A robot's wrist swings between two prongs: a reducer's own bearing fixes it in the left one, and a thin 50 × 65 × 7 bearing steadies it in the right. This part, 300 a year, holds that bearing's outer ring in the right prong, which has a 74 mm bore and, round it, a flat seat 98 mm across with six M3 threads on an 84 mm circle. The bearing lies from 3 mm inside the seat's plane to 4 mm outside it, and carries up to 500 N radially. Motor leads come out through the middle and turn with the wrist, so an opening of at least 56 mm must stay free, and nothing may stand out more than 10 mm.

The left bearing already fixes the wrist sideways, so this one must centre without pushing. Its seat is therefore 7.5 mm deep for a 7 mm ring, and 65.03 mm wide. The ring finds its own depth and is set there with retaining compound; a tight shoulder would load both bearings along the axis.

The cap is turned from 6061 bar. A spigot of 73.97 mm, 3 mm long, centres it in the prong, and is turned in the same chucking as the bearing's seat, because any error between them would throw the wrist off line. At 500 N the load on the ring's seat is about 1 MPa, so steel would only add weight at the wrist.

The flange is 95 mm across and 7 mm thick. Beyond the bearing a 2.5 mm lip remains, open to 60 mm, which covers the outer ring and leaves the leads free. Six 3.4 mm holes take the screws.

CAD program (CadQuery, mm):

```python
"""Bearing cap."""

import cadquery as cq

LEAD_IN = 0.5
CLEARANCE = {3: 3.4, 4: 4.5, 5: 5.5, 6: 6.6, 8: 9, 10: 11, 16: 18}
SLIP = 0.03
BEARING_FLOAT = 0.5
# strain wave reducer size 20, hollow, with crossed roller bearing, 25 N m
BEND_OD, BEND_BODY, BEND_PCD = 95, 74, 84
FORK_SEAT_X = 51
WRIST_BEARING, WRIST_BEARING_X = (50, 65, 7), 48
BEARING_CAP_T = 7
BEARING_CAP_LIP = 60
BEARING_CAP_LOW = WRIST_BEARING_X - FORK_SEAT_X

spigot, low = (BEND_BODY - SLIP) / 2, BEARING_CAP_LOW
bore = (WRIST_BEARING[1] + SLIP) / 2
bore_floor = low + WRIST_BEARING[2] + BEARING_FLOAT

# (radius, height) corners
profile = [
    (spigot - LEAD_IN, low),
    (spigot, low + LEAD_IN),
    (spigot, 0),
    (BEND_OD / 2, 0),
    (BEND_OD / 2, BEARING_CAP_T),
    (BEARING_CAP_LIP / 2, BEARING_CAP_T),
    (BEARING_CAP_LIP / 2, bore_floor),
    (bore, bore_floor),
    (bore, low + LEAD_IN),
    (bore + LEAD_IN, low),
]

cap = (
    cq.Workplane("XZ")
    .polyline(profile)
    .close()
    .revolve(360, (0, 0), (0, 1))
    .faces(">Z")
    .workplane(origin=(0, 0, 0))
    .polarArray(BEND_PCD / 2, 30, 360, 6)
    .hole(CLEARANCE[3])
)

result = cap
```
